The gripper of a picking robot turns on this short shaft, which is driven from above by a universal joint.

Datum: its axis, z up from the platform's ball plane.
- Bearings: 12 mm bore, inner rings from z = −6 to 0 and 10 to 16, with a slightly short spacer between them. The rings must be drawn together to take out play. Touch only the inner ring, about 15.8 mm across.
- Universal joint: 12 mm bore from z = 18 to 32, with a 3 mm cross pin along y at z = 25.
- Tool flange: bears on the lower ring at z = −6. It has a square pocket 9.5 mm wide and 4.6 mm deep, and an M5 screw from below.
- Load: 4.5 N·m peak, 80 N downward.
- It is fitted from above through both bearings. It must not rust over open goods.

One screw should hold the flange and preload the bearings. A 15.5 mm collar, 2 mm thick, rests on the upper inner ring, and the M5 pulls the flange up against the lower one. The journal stops 0.3 mm short of the lower ring's face and the square 0.3 mm short of the pocket's floor, so the screw always clamps the rings and never the shaft's end.

The screw's grip carries most of the torque. The square, 9.4 mm wide, sets the flange's angle and backs up the grip. Its corners are rounded to 11.5 mm across, so it passes the 12 mm bearings from above.

On top, a 14 mm long journal fills the joint's bore. The cross pin there sees 4.5 / 0.012 = 375 N at each shear plane.

Stainless 303 doesn't rust and turns easily. Both journals are turned in line, then the square is milled and the pin hole drilled in a jig.

The model, in FreeCAD:

```python
"""Spindle."""

import FreeCAD as App
import Part
from FreeCAD import Vector

LOW_CROSS_UP = 46
PITCH = {2: 0.4, 3: 0.5, 4: 0.7, 5: 0.8, 6: 1, 8: 1.25, 10: 1.5}
CORE = {2: 1.6, 3: 2.5, 4: 3.3, 5: 4.2, 6: 5, 8: 6.8, 10: 8.5}
RUN_OUT = 3  # pitches that a blind hole is drilled past its thread
LEAD = 0.5  # lead-in chamfers
SLIP = 0.02  # what a located shaft is under its hole
JOINT_L = 28
JOINT_THROAT = 14
JOINT_BORE = 12
JOINT_PIN_AT = 21
JOINT_PIN_D = 3
PLATFORM_T = 12
BOSS_Z = (-PLATFORM_T / 2, 16)
BEARING_BORE = 12
BEARING_PRESS = 0.01
SPINDLE_COLLAR = 15.5
SPINDLE_DRAW = 0.3
SPINDLE_THREAD = 13
SQUARE_W, SQUARE_CORNER, SQUARE_DEPTH, SQUARE_PLAY = 9.5, 2.2, 4.6, 0.1  # it clocks the flange and backs up the grip of its screw


def section(points):
    """A half section for a revolve about z, from (radius, z)."""
    return Part.Face(Part.makePolygon([Vector(r, 0, z) for r, z in points + points[:1]]))


def revolved(points):
    return section(points).revolve(Vector(0, 0, 0), Vector(0, 0, 1), 360)


def hole(points):
    """What a tool takes out below z = 0, from (diameter, depth)."""
    return revolved([(0, 0)] + [(d / 2, -z) for d, z in points])


def tapped(m, depth):
    floor = depth + RUN_OUT * PITCH[m]
    return hole([(m, 0), (m, depth), (CORE[m], depth), (CORE[m], floor), (0, floor + 0.3 * CORE[m])])


def across(d, z, radius):
    """A cross hole along y."""
    return Part.makeCylinder(d / 2, 2 * radius + 2, Vector(0, -radius - 1, z), Vector(0, 1, 0))


SPINDLE_FOOT, SPINDLE_SEAT, SPINDLE_TOP = BOSS_Z[0] - SQUARE_DEPTH + SPINDLE_DRAW, LOW_CROSS_UP - JOINT_L, LOW_CROSS_UP - JOINT_THROAT


def drive_square(z, height, play=0):
    w = SQUARE_W - play
    square = Part.makeBox(w, w, height, Vector(-w / 2, -w / 2, z))
    corners = [e for e in square.Edges if e.BoundBox.ZLength > height / 2]
    return square.makeFillet(SQUARE_CORNER, corners)


r, collar, end = (JOINT_BORE - SLIP) / 2, SPINDLE_COLLAR / 2, BOSS_Z[0] + SPINDLE_DRAW
journal = (BEARING_BORE - BEARING_PRESS) / 2

spindle = revolved([(0, end), (journal, end), (journal, BOSS_Z[1]), (collar, BOSS_Z[1]), (collar, SPINDLE_SEAT), (r, SPINDLE_SEAT), (r, SPINDLE_TOP - LEAD), (r - LEAD, SPINDLE_TOP), (0, SPINDLE_TOP)])
square = drive_square(SPINDLE_FOOT, end - SPINDLE_FOOT, SQUARE_PLAY)
square = square.makeChamfer(0.3, [e for e in square.Edges if abs(e.CenterOfMass.z - SPINDLE_FOOT) < 1e-4])
spindle = spindle.fuse(square).removeSplitter()

thread = tapped(5, SPINDLE_THREAD)
thread.Placement = App.Placement(Vector(0, 0, SPINDLE_FOOT), App.Rotation(Vector(1, 0, 0), 180))
spindle = spindle.cut(thread)
spindle = spindle.cut(across(JOINT_PIN_D, LOW_CROSS_UP - JOINT_PIN_AT, r))

result = spindle
Part.show(result)
```
